- Keeps the battery of a driverless pallet truck from shifting sideways on the steel deck. Two are used, one near each end of the battery's depth.
- Battery: 25 kg, 170 mm wide, 250 deep, 416 high. Its lower edges are rounded to 6 mm.
- It arrives from the front, 45 mm above its seat, and is then set down. Other parts hold it fore, aft and down.
- Sideways push in turns and knocks: about 125 N.
- Room from the battery's centre line: 93 mm to a lift lug on one side, 102 mm to the side wall on the other.
- The deck is flat 9.5 mm steel plate and is painted with everything on it.
- 600 a year.

The job is to locate a 170 mm block sideways, with little room beside it. A channel folded from 3.04 mm S235 does that in one laser-cut piece with two bends, and it welds straight to the deck before painting.

The inside is 171 mm wide, 0.5 mm of play each side. The outside is 177 mm, which stays inside the 93 mm to the lift lug. The inner bend radius is 4 mm, smaller than the battery's 6 mm edge, so the battery sits on the floor of the channel and not on the bends.

The sides are 40 mm high overall. The battery arrives 45 mm above its seat and passes over them. At 125 N the load is trivial for this sheet.

Each tray is only 85 mm long. Two short ones hold both ends of the battery against twisting, without a full-length channel.

The part in CadQuery (millimetres):

```python
"""Battery tray."""

import cadquery as cq

T3 = 3.04
R3 = 4
BATTERY_SIZE = (170, 250, 416)
TRAY_L = 85
TRAY_H = 40

half = BATTERY_SIZE[0] / 2 + 0.5 + T3

# the inside of the bent sheet
cavity = (
    cq.Workplane("XZ", origin=(0, 0, (TRAY_H + T3) / 2))
    .rect(2 * (half - T3), TRAY_H - T3)
    .extrude(TRAY_L)
    .edges("|Y and <Z")
    .fillet(R3)
)

tray = (
    cq.Workplane("XZ", origin=(0, 0, TRAY_H / 2))
    .rect(2 * half, TRAY_H)
    .extrude(TRAY_L)
    .edges("|Y and <Z")
    .fillet(R3 + T3)
    .cut(cavity)
)

result = tray
```
